Needed: the fixed half of a clamp for a welding torch, 40 a year.

- The torch's insulated barrel is a cylinder 51 mm in diameter. A V-shaped strap, 38 mm wide, pulls it against this part from the far side. The strap's ears have 6.6 mm holes 68 mm apart and are drawn up by hand with M6 wing nuts.
- The part is carried by a round stub whose spigot is 16.04 mm in diameter and 11.5 mm long. The spigot's axis meets the barrel's axis at right angles, midway between the ears' holes.
- A knock of 100 N at the torch's tip, 204 mm below the spigot, must not loosen anything.
- Hot flux and spatter fall on it. The torch is taken out often.

The strap's V already touches the barrel along two lines, so this half needs only a flat face for the third. That makes it a plain plate, with no curve to machine. The steel is S235, laser-cut and zinc plated, which stands the heat and spatter.

It is 38 mm high, like the strap, and 84 mm wide, which leaves 8 mm beyond each stud's centre. Two M6 threads, 68 mm apart, hold fixed studs. They pass 5.5 mm clear of the barrel.

The 12 mm thickness gives each stud two diameters of thread. It also takes the whole 11.5 mm spigot without letting it touch the torch. The spigot's hole is reamed to 16 mm for a press fit, which has to resist the 20 N m of a knock with no screw to work loose. The hole and the threads are kept free of zinc.

The model, in CadQuery:

```python
"""Torch holder."""

import cadquery as cq

PLATE = 12
STUB_SPIGOT = 16
STRAP_H = 38
STRAP_END = 44
STUD_Y = (-34, 34)

result = (
    cq.Workplane("YZ")
    .rect(2 * STRAP_END - 4, STRAP_H)
    .extrude(PLATE)
    .cut(cq.Workplane("YZ").circle(STUB_SPIGOT / 2).extrude(PLATE))
    .cut(
        cq.Workplane("YZ")
        .pushPoints([(y, 0) for y in STUD_Y])
        .circle(6 / 2)
        .extrude(PLATE)
    )
)
```
